Six 18650 cells stand in a ring as a robot's battery. One of these pieces goes at each end of the cells and keeps them in place.

- Cells: 18.4 mm across, centred on a radius of 19.8 mm, 60° apart. They are glued in.
- The cans must never touch each other, even when the robot is knocked.
- At the lower end the pack drops into a bay with six round lobes of 10.8 mm radius on the same centres, and must be centred by it.
- Conductors are welded across the cell ends, which must stay open.
- The cells can reach 60 °C.
- Four pieces a year.

At 60 °C PLA would soften under the cells, so this is PETG, printed flat with the bores upright.

The cells' spacing fixes the wall between them. Bores of 18.6 mm leave 0.1 mm round each can for glue, and 1.2 mm of plastic between neighbours. I give the outside the same 1.2 mm, which makes lobes of 10.5 mm radius that fit the bay with 0.3 mm to spare.

The holder is 8 mm high, enough to keep the cans parallel with one at each end. The bores run right through, so the poles stay free for welding. A 0.3 mm chamfer on one face leads the cells in. The middle of the ring is left open.

CAD program (CadQuery, mm):

```python
"""Cell holder. Keeps the six cans apart, and centres the pack in its bay."""

import cadquery as cq

LEGS = 6
PLAY = 0.3
CELL_RING = 19.8
HOLDER_BORE, HOLDER_R, HOLDER_H = 18.6, 10.5, 8

outline = cq.Sketch().parray(CELL_RING, 0, 360, LEGS).circle(HOLDER_R).reset().clean()

holder = (
    cq.Workplane("XY")
    .placeSketch(outline)
    .extrude(HOLDER_H)
    .faces(">Z")
    .workplane(origin=(0, 0, 0))
    .polarArray(CELL_RING, 0, 360, LEGS)
    .hole(HOLDER_BORE)
    .faces(">Z")
    .edges(cq.selectors.RadiusNthSelector(0))
    .chamfer(PLAY)
)

result = holder
```
